Please design the last gear in a crawler's wheel drive, the one that turns the axle. Take the outer face of the axle's ball bearing as zero. Its inner ring is 14.8 mm across there and its outer ring starts at 14.86; your gear has to hold the inner ring in place and leave the outer alone. From that face the axle stands out 4 mm as a hexagon, 10 mm across flats with rounded corners, and its end is tapped M6, with a 90 degree countersink 8.8 mm across. The driving gear has 31 teeth, module 0.8, 20 degrees, 23.6 mm away, with teeth from 0.5 to 6.5 mm. A cover closes the space at 7.6 mm. Torque is 3.9 N m steady and 10.6 N m for two seconds, both ways, in grease. We make 120 a year.

Against 31 teeth at 23.6 mm this gear has 28, on a 22.4 mm pitch circle, so the peak puts about 950 N on a tooth. That calls for 16MnCr5, hobbed and case-hardened, with a 6 mm face to match its mate.

The torque goes through a broached hexagon, 10.06 mm across flats, which leaves about 4.5 mm of steel between its corners and the tooth roots. On the bearing side a hub 14.4 mm across and 0.5 mm high presses on the inner ring only; its face is ground so that the gear runs true.

There is 1.1 mm between the gear's outer face and the cover, too little for a raised screw head. The outer face therefore has a 90 degree countersink for an M6 screw, which lies flush and clamps gear and inner ring to the axle. Where it meets the axle's end the screw's cone is still 8.4 mm across; the 8.8 mm countersink there lets it in, so that the head seats in the gear.

The part in CadQuery (millimetres):

```python
"""Axle gear. z = 0 on the teeth's bearing-side face, 0.5 mm out from the bearing's face; z points away from the bearing."""

from math import acos, cos, degrees, pi, radians, sin, tan
import cadquery as cq

SUNK_HEAD = 2.24  # ISO 10642, times the thread
HEX_AF = 10
HEX_CORNER = 0.5
GEAR_SCREW = 6
MODULE = 0.8
AXLE_GEAR_Z = 28
GEAR_W = 6
BACKLASH = 0.06
GEAR_HUB_D = 14.4
GEAR_HUB_H = 0.5


def polar(radius, angle, centre=(0, 0)):
    return centre[0] + radius * cos(radians(angle)), centre[1] + radius * sin(radians(angle))


def gear_outline(teeth):
    """Involute teeth of 20 degrees, one of them on +x."""
    pitch_r = MODULE * teeth / 2
    base, tip, root = pitch_r * cos(radians(20)), pitch_r + MODULE, pitch_r - 1.25 * MODULE
    roll = lambda r: tan(acos(base / r)) - acos(base / r)
    half = lambda r: degrees((pi * MODULE / 2 - BACKLASH) / (2 * pitch_r) + roll(pitch_r) - roll(max(r, base)))
    radii = [root, (root + pitch_r) / 2, pitch_r, (pitch_r + tip) / 2, tip]
    step = 360 / teeth
    wire = cq.Workplane("XY").moveTo(*polar(root, -half(root)))
    for k in range(teeth):
        a = k * step
        wire = (
            wire.spline([polar(r, a - half(r)) for r in radii[1:]], includeCurrent=True)
            .threePointArc(polar(tip, a), polar(tip, a + half(tip)))
            .spline([polar(r, a + half(r)) for r in radii[-2::-1]], includeCurrent=True)
            .threePointArc(polar(root, a + step / 2), polar(root, a + step - half(root)))
        )
    return wire.close()


def drive_hexagon(across, corner, height):
    return (
        cq.Workplane("XY")
        .polygon(6, across / cos(radians(30)))
        .extrude(height, both=True)
        .edges("|Z")
        .fillet(corner)
    )


def gear_socket():
    return drive_hexagon(HEX_AF + 0.06, HEX_CORNER, 2 * GEAR_W)


GEAR_SINK = SUNK_HEAD * GEAR_SCREW / 2

result = (
    gear_outline(AXLE_GEAR_Z)
    .extrude(GEAR_W)
    .faces("<Z")
    .workplane(origin=(0, 0, 0))
    .circle(GEAR_HUB_D / 2)
    .extrude(GEAR_HUB_H)
    .faces(">Z")
    .workplane(origin=(0, 0, 0))
    .cskHole(HEX_AF, 2 * GEAR_SINK, 90)
    .cut(gear_socket())
)
```
